The fin of an unmanned aeroplane ends in an open, hollow rim, and a removable cap continues it upward by 124 mm. Something has to close the rim and hold the cap. Take the fin's leading edge at the rim as x 0 and the rim as z 0. Inside, the fin is 24 mm wide at most and narrows to 10 mm at x 287. The cap takes three 2.9 mm tapping screws from the port side, at x 114, 187 and 257, all at z 21, with their heads seated 6.5 mm from the centre plane. At 130 km/h a side gust pushes the cap with about 30 N, 57 mm above the rim. Thirty are needed a year, and they work outdoors in rain.

Thirty newtons high on the cap want to tip it sideways, so the holder needs a firm seat in the fin and upright lugs at the screws. One sintered PA12 piece gives both, and follows the fin's curved inside without a mould.

The seat is 12 mm deep and 0.15 mm smaller than the fin all round, for glue. A groove underneath leaves a 3 mm roof, which saves weight. It ends at x 267, where the seat's sides are still 1.1 mm thick; at x 277 they would be down to 0.5 mm, too little to sinter soundly. On it stands a rail 8 mm wide and 6 mm high, and from that rise three lugs, 18 mm long and 8 mm thick, to z 33. The load acts 51 mm above the rail: 30 × 51 / 576 mm³ = 2.7 MPa at the lugs' feet.

The 2.2 mm holes go right through the lugs, and the tapping screws reach 7 mm into the plastic.

The stub alone does not close the whole rim. The seat reaches from x 72 to 287; ahead of it the fin is open to its nose, and behind it for 36 mm, up to x 323, where the trailing edge is filled. Rain that gets in under the cap would run down into the fin. Both openings are therefore shut with closed-cell rubber foam, 12 mm deep, glued in flush with the rim before the cap goes on. The seat can't simply run on to the nose, because the strap that backs the leading edge's seam lies there, up to x 22; foam fits round it.

The part in build123d (millimetres):

```python
"""Fin stub, in the aeroplane's coordinates: x aft, y to starboard, z up. The fin's leading edge at the rim is at x 1833, and the rim at z 443."""

import math
from bisect import bisect
from functools import cache
from itertools import accumulate
from build123d import *

WALL = 2  # fuselage, cowls and covers
BOND = 0.15
DRAFT = 2.6  # of the half shells at their rim
HULL = [(116, 3, 207, 210, 213, 2, 2), (118, 17, 193, 210, 228, 2, 2), (125, 34, 178, 210, 246, 2, 2), (142, 53, 163, 210, 266, 2.1, 2.1),
        (180, 72, 150, 210, 288, 2.2, 2.2), (250, 87, 134, 210, 308, 2.3, 2.4), (340, 97, 124, 208, 322, 2.2, 2.5), (440, 103, 120, 206, 329, 2.2, 2.6),
        (560, 107, 116, 204, 331, 2.5, 2.7), (680, 109, 98, 202, 329, 4, 2.8), (800, 110, 90, 200, 324, 5, 2.8), (1020, 110, 90, 200, 313, 5, 3),
        (1290, 106, 95, 205, 303, 4.2, 3), (1600, 93, 123, 220, 303, 3.4, 2.7), (1900, 75, 161, 238, 306, 3.2, 2.6), (2260, 52, 209, 260, 312, 3.4, 2.6)]
BELLY = [(262, 22, 146, 158, 170, 2, 2), (300, 56, 127, 150, 180, 2.4, 2), (360, 80, 114, 146, 190, 3, 2), (450, 93, 108, 146, 200, 3.2, 2),
         (540, 99, 108, 150, 205, 3.2, 2), (620, 95, 116, 158, 205, 3.2, 2), (680, 72, 130, 164, 200, 3, 2)]
NACELLE = [(789, 4, 562, 566, 570, 2, 2), (792, 20, 546, 566, 586, 2, 2), (802, 40, 526, 565, 606, 2, 2), (824, 62, 506, 563, 628, 2.1, 2.1),
           (867, 90, 490, 558, 648, 2.3, 2.2), (925, 114, 482, 550, 655, 2.6, 2.2), (985, 128, 479, 545, 649, 3, 2.2), (1040, 132, 482, 543, 632, 3, 2.3),
           (1080, 126, 489, 542, 611, 3, 2.4), (1106, 110, 500, 541, 591, 3, 2.5)]
PYLON = [(272, 478, 1160, 90, 0), (300, 506, 1150, 82, 0), (325, 536, 1140, 69, 0), (350, 571, 1130, 62, 0), (400, 654, 1120, 57, 0),
         (443, 728, 1120, 55, 0), (470, 772, 1120, 56, 0.05), (495, 808, 1120, 61, 0.2), (522, 832, 1120, 76, 0.3)]
FIN = [(278, 1648, 2204, 34, 0.7), (300, 1672, 2200, 25, 0.7), (320, 1702, 2197, 18, 0.7), (350, 1736, 2192, 16, 0.7), (443, 1833, 2176, 14, 0.7), (460, 1850, 2173, 13.5, 0.7)]
SHELL_TOP = 443
FIN_SCREWS_X, FIN_SCREW_Z = (1947, 2020, 2090), 464


def cos(degrees):
    return math.cos(math.radians(degrees))


def tan(degrees):
    return math.tan(math.radians(degrees))


def block(x0, x1, y0, y1, z0, z1):
    return Solid.make_box(x1 - x0, y1 - y0, z1 - z0, Plane((x0, y0, z0)))


def rod(d, start, end):
    way = Vector(end) - Vector(start)
    return Solid.make_cylinder(d / 2, way.length, Plane(start, z_dir=way))


def smooth(points):
    return Edge.make_spline(points, parameters=list(range(len(points))))


def closed(curve, *corners):
    """A curve, closed by straight lines through the corners."""
    path = [curve @ 1, *corners, curve @ 0]
    return Wire([curve, *(Edge.make_line(a, b) for a, b in zip(path, path[1:]))])


def eased(rows, count):
    """Rows on curves that pass through the given ones and never overshoot them."""
    steps = [math.hypot(b[0] - a[0], max(abs(v - u) for u, v in zip(a[1:5], b[1:5]))) ** 0.6 for a, b in zip(rows, rows[1:])]
    rates = [[(v - u) / h for u, v in zip(a, b)] for a, b, h in zip(rows, rows[1:], steps)]
    slopes = [rates[0], *([2 * p * q / (p + q) if p * q > 0 else 0 for p, q in zip(a, b)] for a, b in zip(rates, rates[1:])), rates[-1]]
    out = []
    for i in range(count):
        s, k = i * sum(steps) / (count - 1), 0
        while k < len(steps) - 1 and s > steps[k]:
            s, k = s - steps[k], k + 1
        t, h = s / steps[k], steps[k]
        out.append([(1 + 2 * t) * (1 - t) ** 2 * a + t * (1 - t) ** 2 * h * p + t * t * (3 - 2 * t) * b + t * t * (t - 1) * h * q
                    for a, b, p, q in zip(rows[k], rows[k + 1], slopes[k], slopes[k + 1])])
    return out


def oval(row, less=0, draft=0, count=16):
    """The starboard half of a section across x, from keel to crown."""
    x, half, keel, mid, crown, below, above = row
    half, fine = half - less, []
    for k in range(201):
        c, s = math.cos(k * math.pi / 200), math.sin(k * math.pi / 200) * (0 < k < 200)
        n, high = (below, mid - keel - less) if c > 0 else (above, crown - mid - less)
        y = half * s ** (2 / n)
        fine.append(Vector(x, y, mid - (high - y * tan(draft)) * math.copysign(abs(c) ** (2 / n), c)))
    run = [0, *accumulate((b - a).length for a, b in zip(fine, fine[1:]))]
    spots = [(bisect(run, s := run[-1] * k / count) - 1, s) for k in range(1, count)]
    return [fine[0], *(fine[i] + (fine[i + 1] - fine[i]) * ((s - run[i]) / (run[i + 1] - run[i])) for i, s in spots), fine[-1]]


def drop(row, less=0, sweep=0, count=24):
    """The starboard half of a streamlined section across z, from nose to tail."""
    z, front, back, half, taper = row
    front, back = front + less / cos(sweep), back - less
    shares = [(1 - math.cos(math.pi * k / count - 0.4 * math.sin(2 * math.pi * k / count))) / 2 for k in range(count + 1)]  # closest at nose and tail
    widths = [math.sqrt(u * (1 - u)) * (1 - taper * u) for u in shares]
    widest = max(math.sqrt(k * (100 - k)) / 100 * (1 - taper * k / 100) for k in range(101))
    return [Vector(front + (back - front) * u, (half - less) * w / widest, z) for u, w in zip(shares, widths)]


def grown(grid, by, axis):
    """Each section moved out in its own plane, so that the surface moves by that much along its normal."""
    out, image = [], lambda p: Vector(p.X, -p.Y, p.Z)
    for i, ring in enumerate(grid):
        before, after, wide, moved = grid[max(i - 1, 0)], grid[min(i + 1, len(grid) - 1)], [image(ring[1]), *ring, image(ring[-2])], []
        for j, point in enumerate(ring):
            along = wide[j + 2] - wide[j]
            flat, normal = along.cross(Vector(axis)).normalized(), along.cross(after[j] - before[j]).normalized()
            moved.append(point + flat * (by / max(abs(normal.dot(flat)), 0.3) * (1 if axis[0] else -1)))
        out.append(moved)
    return out


def lofted(grid, plinth=0):
    """The whole body through half sections; with a plinth, the starboard half, standing that deep on drafted walls."""
    wires = []
    for ring in grid:
        if plinth:
            out, down = (ring[-1] - ring[0]).normalized() * plinth * tan(5), Vector(0, -plinth, 0)
            wires.append(closed(smooth(ring), ring[-1] + down + out, ring[0] + down - out))
        else:
            wires.append(Wire([smooth(ring), smooth([Vector(p.X, -p.Y, p.Z) for p in ring[::-1]])]))
    return Solid.make_loft(wires)


@cache
def skin(name, out=0.0, plinth=0):
    """One of the bodies that the shells are cut from. out: how far its surface lies outside the shell's inner face."""
    if name in ("pylon", "fin"):
        rows, count, sweep = {"pylon": (PYLON, 16, 57), "fin": (FIN, 10, 46)}[name]
        return lofted(grown([drop(row, WALL - min(out, 0), sweep) for row in eased(rows, count)], max(out, 0), (0, 0, 1)), plinth)
    rows, first, count = {"hull": (HULL, 2, 40), "belly": (BELLY, 0, 12), "nacelle": (NACELLE, 2, 16)}[name]
    return lofted(grown([oval(row, WALL, DRAFT * (name != "nacelle")) for row in eased(rows[first:], count)], out, (1, 0, 0)), plinth)


FIN_TONGUE = (1915, 2110, 4, 476)  # front, back, half thickness, top

front, back, half, top = FIN_TONGUE
with BuildPart() as stub:
    add(skin("fin", -BOND) & block(front - 10, back + 10, -30, 30, SHELL_TOP - 12, SHELL_TOP))  # seat; foam shuts the rim ahead of it and behind
    add(block(front, back, -half, half, SHELL_TOP - 1, SHELL_TOP + 6))
    add([block(x - 9, x + 9, -half, half, SHELL_TOP, top) for x in FIN_SCREWS_X])
    add(block(front, back - 10, -half - 1, half + 1, SHELL_TOP - 13, SHELL_TOP - 3), mode=Mode.SUBTRACT)  # groove; ends while the seat's sides are 1.1 thick
    add([rod(2.2, (x, -10, FIN_SCREW_Z), (x, 10, FIN_SCREW_Z)) for x in FIN_SCREWS_X], mode=Mode.SUBTRACT)

result = stub.part
```
